- One of a pair of ears that carry a pivoting catch on an aluminium rail. The catch keeps a truck's spring-loaded tracks folded.
- The catch pivots on an M5 screw, 7 mm from the rail's flat face and parallel to it.
- The catch is 26 mm wide and turns between the two ears, 0.5 mm clear of each, through about 12°.
- Load on the pair: about 350 N along the rail. Springs give some 60 N, and the tracks' weight the rest when the folded truck is laid flat.
- Outdoors, with wet and grit.
- 2,000 a year.

Each ear takes 175 N, 7 mm out from the rail. A plate 4 mm thick with a 14 mm root sees 175 x 7 / 131 mm³ = 9 MPa there, far below what 6061 keeps beside a weld. So it is simply welded on, in the rail's own family of alloy, and no screws enter the rail.

The weld is a 2 mm fillet along the ear's outer face only. On the inner face it would jam the catch, which turns 0.5 mm away. A 3 mm fillet outside would foul the screw's 9.5 mm head, which comes within 2.25 mm of the rail. With its throat of 1.4 mm the weld sees 175 x 7 / 46 mm³ = 27 MPa in bending, which is still low.

The blank is 14 mm square. Its straight edge sits on the rail and puts the hole at the required 7 mm. The free end is rounded about the pivot and leaves 4.3 mm of metal round the 5.3 mm hole.

With no bends and no threads, it comes finished from the laser. Both ears of a pair are the same piece.

The model, in CadQuery:

```python
"""Catch lug. The origin is on the pivot's axis; the rail's face is at x = -7."""

import cadquery as cq

CATCH_OFF = 7
LUG_T = 4

lug = (
    cq.Workplane("XY")
    .polyline([(-CATCH_OFF, -7), (7, -7), (7, 7), (-CATCH_OFF, 7)])
    .close()
    .extrude(LUG_T)
    .edges("|Z and >X")
    .fillet(6.9)
    .faces(">Z")
    .workplane(origin=(0, 0, 0))
    .hole(2 * 2.65)
)

result = lug
```
